A sheet bracket, 376 mm wide inside and with its top's underside 298 mm above a fixture plate, drops over a nest for welding. This upright is the nest's rear wall. Positions are from the nest's middle and the fixture plate's top.

Welded to it are two foot bars, 40 mm wide at ±140 with their tops at 12 mm; two round rails of 20 mm at ±178, 107 high, on the front; and two 10 mm fins at ±100, from 266 to 294 high, on the back. Two contact bars lie on it, from 158 to 188 out and with undersides at 268. Each is held by an M5 screw at ±172.7 that reaches 10 mm in, and pressed down with up to 280 N. Jaws press the bracket's sides on bars and rails with 980 N from each side. Clamps press its face rearward on the nest's front wall, up to 246 mm high and with 950 N in all, and the rails and contact bars, which are fixed to both walls, pass that push on to this wall. Cable clips need M5 threads on the back at (-145, 150), (-80, 77) and (110, 77). An air cylinder 48 mm wide and 46 high passes through below, with its tubes. The plate itself mustn't touch the bracket. 60 a year.

Everything that locates the bracket is a separate piece, so this wall only has to hold those pieces in place. It is laser cut from S235. I take 15 mm so that an M5 thread fits in the edge under each contact bar with 5 mm of steel to either side.

The plate is 374 mm wide and its top lies at 297 mm, 1 mm inside the bracket at the sides and above, so that only bars and rails touch the work. Two steps at 268 mm form the ledges for the contact bars.

Below, an arch 172 mm wide and 62 high clears the cylinder and leaves room for its tubes. Above it a window of 266 x 172 mm takes out weight. What remains is a frame: posts 54 mm wide under the contact bars and a 35 mm beam on top, on which the fins are welded. At 280 N a post bears 0.35 MPa. The rearward push governs: if this wall took all 950 N at 246 mm, it would bend over its two 40 mm foot bars with 950 x 234 / (2 x 40 x 15² / 6) = 74 MPa, a third of what S235 yields at. The jaws push along the wall, where it is far stronger.

The model, in OpenSCAD:

```openscad
// Rear nest plate, drawn lying on its back: z = 0 is the back, y is the height
// above the fixture plate's top, and x runs from the nest's middle, to the right
// as seen from the front. k = 0 picks this plate; k = 1 is for the nest's front wall.

$fn = 96;
eps = 0.5;

k = 0;

PLATE = 15;

// Workpiece
WORK_HALF = 190;
WORK_LOW = 90;
WORK_TOP = 300;
WORK_T = 2;
WINDOWS = [38, 113];

// Nest
FOOT = 12;
INSET = [1, 4];
ARCH = [86, 62];
ARCH_R = 10;
WINDOW_R = 15;
PLAY = 0.3;
NEST_HALF = WORK_HALF - WORK_T - PLAY;

// Contact bars and their screws
CONTACT_SIDE = 30;
CONTACT_GRIP = 20;
CONTACT_SCREW_LENGTH = 30;
CONTACT_SCREW_Z = [PLATE / 2, 5.5];
CONTACT_Y = NEST_HALF - CONTACT_SIDE / 2;
CONTACT_Z = WORK_TOP - WORK_T - CONTACT_SIDE / 2;

// M5 threads, drilled three and a half pitches past the tip
SCREW_D = 5;
PITCH = 0.8;
TAP_DEPTH = CONTACT_SCREW_LENGTH + 3.5 * PITCH - CONTACT_GRIP;

// Cable clips on the rear plate
NEST_CLIPS_AT = [[-145, 150], [-80, 77], [110, 77]];

half = WORK_HALF - WORK_T - INSET[k];
top = WORK_TOP - WORK_T - INSET[k];
ledge = CONTACT_Z - CONTACT_SIDE / 2;
step = NEST_HALF - CONTACT_SIDE - 1;
window = WINDOWS[1] + 20;

module rect(a0, a1, b0, b1, r) {
    translate([a0 + r, b0 + r])
        offset(r = r)
            square([a1 - a0 - 2 * r, b1 - b0 - 2 * r]);
}

module outline() {
    side = [
        [half - 12, FOOT],
        [half, WORK_LOW - 10],
        [half, ledge],
        [step, ledge],
        [step, top]
    ];
    difference() {
        polygon(concat(side, [for (i = [len(side) - 1 : -1 : 0]) [-side[i][0], side[i][1]]]));
        // arch between the feet, open at the bottom
        rect(-ARCH[0], ARCH[0], FOOT - 2 * ARCH_R, ARCH[1], ARCH_R);
    }
}

module windows() {
    if (k == 0)
        rect(-window, window, WORK_LOW, top - 35, WINDOW_R);
    else
        for (m = [0, 1])
            mirror([m, 0])
                rect(WINDOWS[0], window, WORK_LOW, top - 35, WINDOW_R);
}

// Tapped holes down into the ledges, for the contact bars
module contact_taps() {
    for (s = [-1, 1])
        translate([s * CONTACT_Y, ledge + eps, CONTACT_SCREW_Z[k]])
            rotate([90, 0, 0])
                cylinder(d = SCREW_D, h = TAP_DEPTH + eps);
}

// Tapped holes through the plate, for the cable clips
module clip_taps() {
    for (p = NEST_CLIPS_AT)
        translate([p[0], p[1], -eps])
            cylinder(d = SCREW_D, h = PLATE + 2 * eps);
}

difference() {
    linear_extrude(PLATE)
        difference() {
            outline();
            windows();
        }
    contact_taps();
    if (k == 0)
        clip_taps();
}
```
